- Opens the knuckle of a robot finger whenever the cord that closes it goes slack.
- The knuckle moves from −10° to 95°. Over the whole range the spring must lift the longest finger, which weighs 7.6 N mm about the joint, with about as much again for cord friction.
- It sits round a hexagon nut, 4 mm across flats and 5 mm long, that stands out from the side of the joint. The finger's sleeve leaves a bore of 8.45 mm round it.
- One leg bears on the fixed knuckle block and the other holds in the sleeve, each about 6.5 mm along from the coil. The spring goes in from the side, after the joint is screwed together.
- Closing the finger must not cost more than about 40 N mm.
- 80 a year.

The moment has to stay high when the finger is open and rise little as it closes. That calls for a soft spring with much preload.

I coil it from 0.65 mm spring steel wire: in place on the straight finger it has seven turns of 7.2 mm mean diameter. Its rate is 206,000 × 0.65⁴ / (64 × 7.2 × 7) = 11.4 N mm per radian. With 90° of preload it gives 18 N mm when the finger is straight and 16 at −10°, twice the finger's weight. At 95° it gives 37 N mm. The wire is then stressed to 32 × 36.8 / (π × 0.65³) = 1,370 MPa, which is high, so the wire must be of spring grade.

On the straight finger the coil measures 7.85 mm outside and clears the bore by 0.3 mm. Wound up by half a turn it still has about 6 mm inside, free of the nut's corners.

The turns take 7 × 0.67 + 0.65 = 5.3 mm along the nut, so the last one stands about half a millimetre past its end. One leg is straight and slips in from the side. The other ends in a hook that turns back along the coil and holds in the sleeve.

The program draws the spring in its free shape, to which it is coiled. With the seven turns that it has in place it would give no moment on the straight finger, which would not open all the way. The free spring therefore has a quarter turn less: 6.75 turns of 7.2 × 7 / 6.75 = 7.47 mm mean diameter, with the legs at a right angle. Fitting it winds it up by the 90° of preload. The rate stays the same, and at 8.1 mm outside the free coil still goes into the bore.

CAD program (CadQuery, mm):

```python
"""Knuckle spring, drawn in its free shape: on the straight finger it is wound up by 90 degrees from here."""

import cadquery as cq

COIL_GAP = 0.02
LEG = 6.5
HOOK_R = 1
HOOK_END = 0.3
THUMB_WRAP, THUMB_LEGS = 75, (11.5, 8.5)
COILS = {"Return spring": (0.45, 3.1, 6, (LEG, LEG), 60), "Knuckle spring": (0.65, 3.6, 7, (LEG, LEG), 90),
         "Thumb spring": (0.5, 3.1, 6 + THUMB_WRAP / 360, THUMB_LEGS, 155)}


def coil_length(piece):
    wire, _, turns = COILS[piece][:3]
    return (wire + COIL_GAP) * turns


def hook_length(piece):
    return round(coil_length(piece) - HOOK_R - HOOK_END, 1)  # suits the coil in place, which is a little longer than the free one


piece = "Knuckle spring"

wire, fitted_radius, fitted_turns, (first_leg, last_leg), preload = COILS[piece]  # as on the straight finger
free_turns = fitted_turns - preload / 360
radius = fitted_radius * fitted_turns / free_turns  # the same length of wire

turns = cq.Wire.makeHelix(wire + COIL_GAP, (wire + COIL_GAP) * free_turns, radius).Edges()[0]
coil_start, coil_end = turns.positionAt(0), turns.positionAt(1)
start, heading = coil_start - turns.tangentAt(0) * first_leg, turns.tangentAt(1)
down, knee = (heading * heading.z - cq.Vector(0, 0, 1)).normalized(), coil_end + heading * (last_leg - HOOK_R)
bend_end = knee + (heading + down) * HOOK_R
path = cq.Wire.assembleEdges([
    cq.Edge.makeLine(start, coil_start),
    turns,
    cq.Edge.makeLine(coil_end, knee),
    cq.Edge.makeTangentArc(knee, heading, bend_end),
    cq.Edge.makeLine(bend_end, bend_end + down * hook_length(piece)),
])

result = (
    cq.Workplane(cq.Plane(origin=start, normal=turns.tangentAt(0)))
    .circle(wire / 2)
    .sweep(path, isFrenet=True, transition="transformed")
)
```
